This door closes the 100 mm floor opening of a rinse tank for silicon wafers, and drops to empty it in seconds. Distances count down from the seat, which is the tank's flat underside.
- Water stands 240 mm above the seat.
- Seal: an FKM O-ring, 110 mm inside, 3 mm cord. The outflow sweeps over it at each dump and may not wash it out.
- An air cylinder below pushes the door shut with 440 N and holds it so. Its rod, on the opening's axis, ends in an M8 thread 16 mm long above a 12 mm shoulder. Retracted, the shoulder is 50 mm down; it can rise 40 mm.
- Open, the gap must pass at least as much as the opening.
- A stirrup leaves 56 mm of depth and 170 mm of width.
- No metal may touch the water, which carries traces of HF and HCl at 15 to 40 °C.
- Yearly need: 20.

The gap round an open door equals the 100 mm opening at a drop of 25 mm. A door 20 mm thick on a shoulder 50 mm down drops 30 mm, which meets that.

It is turned from polypropylene, which withstands the acids; 20 a year pays for no mould. The diameter is 130 mm, so the ring's groove, 114 to 122 mm, has flat face on both sides. The 110 mm ring is stretched over the 114 mm inner wall and grips it against the outflow. At 2.4 mm deep, the groove leaves about 0.55 mm of the stretched cord to squeeze.

The M8 hole is blind and 18 mm deep. That would leave 2 mm under the water, so a 5 mm boss on top makes it 7 mm.

The closing force bends the door about its middle: 220 N x 37 mm = 8.1 N·m on a section of 106 x 20 mm gives about 1.2 MPa, low enough for a plastic under lasting load.

The part in FreeCAD (millimetres):

```python
"""Dump door."""

import FreeCAD as App
import Part
from FreeCAD import Vector

UP = Vector(0, 0, 1)
DUMP_DOOR_D = 130
DUMP_DOOR_T = 20
DUMP_DOOR_RIM = 12
DUMP_SEAL = (110, 3)
DUMP_GROOVE = (DUMP_SEAL[0] + 12, DUMP_SEAL[0] + 4, 2.4)  # stretches the ring, so that the outflow leaves it in place
ROD_THREAD_D = 8
ROD_THREAD_LENGTH = 18
DUMP_BOSS_D = 40
DUMP_BOSS_H = 5


def turn(*profile):
    """Revolves a closed profile of (diameter, z) about z."""
    points = [Vector(d / 2, 0, z) for d, z in profile]
    section = Part.Face(Part.makePolygon(points + points[:1]))
    return section.revolve(Vector(0, 0, 0), UP, 360)


def ring(outer, inner, z0, z1):
    return turn((inner, z0), (outer, z0), (outer, z1), (inner, z1))


outer, inner, depth = DUMP_GROOVE
underside = DUMP_DOOR_D - 2 * (DUMP_DOOR_T - DUMP_DOOR_RIM)
door = turn((0, DUMP_BOSS_H), (DUMP_BOSS_D - 2 * DUMP_BOSS_H, DUMP_BOSS_H), (DUMP_BOSS_D, 0), (DUMP_DOOR_D - 2, 0), (DUMP_DOOR_D, -1),
            (DUMP_DOOR_D, -DUMP_DOOR_RIM), (underside, -DUMP_DOOR_T), (0, -DUMP_DOOR_T))
door = door.cut(ring(outer, inner, -depth, 0))
door = door.cut(Part.makeCylinder(ROD_THREAD_D / 2, ROD_THREAD_LENGTH, Vector(0, 0, -DUMP_DOOR_T), UP))

result = door
Part.show(result)
```
